At the top of the truck's mast sits a navigation lidar, and its body and plugs need a hood. Make 200 a year.

Heights are from the top face of the head plate, which is 220 mm wide, 170 mm deep and has M5 threads at ±101 mm across and ±65 mm fore and aft.

The lidar stands in the middle. Its foot is 116 mm across and 8 mm high, and its body 80 mm. A collar 90 mm across reaches up to 142 mm, and the scanning window begins at 147 mm, with a 90 mm cap above it. The hood has to go on from above, over the fitted lidar, and must not stand in the window's view.

Two flat vented faces, 2 mm thick, will be welded to its front and rear ends. They need straight edges to sit against. Loads are only handling and the odd knock.

At 200 a year a press tool is out of reach, but a folded strip costs little. I cut 2 mm S235 by laser and fold it four times: foot, side, top, side, foot. The profile is the same over its 160 mm depth, so both ends are flat and take the welded faces directly. Powder coat follows.

The top lies at 139 mm, 8 mm under the scanning window. Its 94 mm hole lets the lidar's 90 mm cap pass when the hood goes on, and leaves 2 mm round the collar.

The sides lean in, from 178 mm wide at the foot to 136 mm at the top, and still clear the lidar's 116 mm foot.

Outward feet, 21 mm wide, reach the head plate's edges. Their four 5.5 mm holes sit over the M5 threads, clear of the bends, so every screw is reached from above. The inside bend radius is 2 mm.

The model, in build123d:

```python
"""Hood."""

import math
from build123d import *

HEAD_W = 220
HOOD_FOOT, HOOD_TOP, HOOD_H, HOOD_L, HOOD_T = 89, 68, 139, 160, 2
HOOD_SCREWS = [(101 * i, 65 * j) for i in (-1, 1) for j in (-1, 1)]
HANGING = (Align.CENTER, Align.CENTER, Align.MAX)
CUT = Mode.SUBTRACT


def closed(turns):
    """A face from (start, middle, end) arcs and (point,) corners, joined by lines."""
    edges = []
    for turn, following in zip(turns, turns[1:] + turns[:1]):
        if len(turn) == 3:
            edges.append(Edge.make_three_point_arc(*turn))
        if (turn[-1] - following[0]).length > 1e-6:
            edges.append(Edge.make_line(turn[-1], following[0]))
    return Face(Wire(edges))


def outline(*corners, mode=Mode.ADD):
    """A polygon; a corner (x, y, r) is rounded."""
    points, turns = [Vector(*c[:2]) for c in corners], []
    for k, corner in enumerate(corners):
        here = points[k]
        if len(corner) == 2:
            turns.append((here,))
            continue
        back, on = (points[k - 1] - here).normalized(), (points[(k + 1) % len(points)] - here).normalized()
        half, r = math.radians(back.get_angle(on)) / 2, corner[2]
        reach = r / math.tan(half)
        turns.append((here + back * reach, here + (back + on).normalized() * (r / math.sin(half) - r), here + on * reach))
    add(closed(turns), mode=mode)


def folded(points, thickness, radius):
    """The section of a bent sheet: one face follows the points, and the metal lies to their left."""
    line = [Vector(*p) for p in points]
    ways = [(b - a).normalized() for a, b in zip(line, line[1:])]
    near, far = [], []
    for k, p in enumerate(line):
        before, after = ways[max(k - 1, 0)], ways[min(k, len(ways) - 1)]
        q = p + Vector(0, 0, 1).cross(before + after) * (thickness / (1 + before.dot(after)))
        radii = [(radius + thickness,), (radius,)][:: 1 if before.cross(after).Z > 0 else -1] if 0 < k < len(ways) else [(), ()]
        near.append((p.X, p.Y, *radii[0]))
        far.append((q.X, q.Y, *radii[1]))
    outline(*near, *far[::-1])


def both(*half):
    """The corners of an outline from those of its right half."""
    return [*half, *[(-c[0], *c[1:]) for c in half[::-1]]]


def bore(diameter, depth, *places):
    """Holes that go in against the z of their places."""
    with Locations(*places):
        Cylinder(diameter / 2, depth, align=HANGING, mode=CUT)


with BuildPart() as hood:
    with BuildSketch(Plane.XZ):
        folded(both((HEAD_W / 2, HOOD_T), (HOOD_FOOT, HOOD_T), (HOOD_TOP, HOOD_H)), HOOD_T, 2)
    extrude(amount=HOOD_L / 2, both=True)
    bore(94, HOOD_T, (0, 0, HOOD_H))
    bore(5.5, HOOD_T, *[(x, y, HOOD_T) for x, y in HOOD_SCREWS])

result = hood.part
```
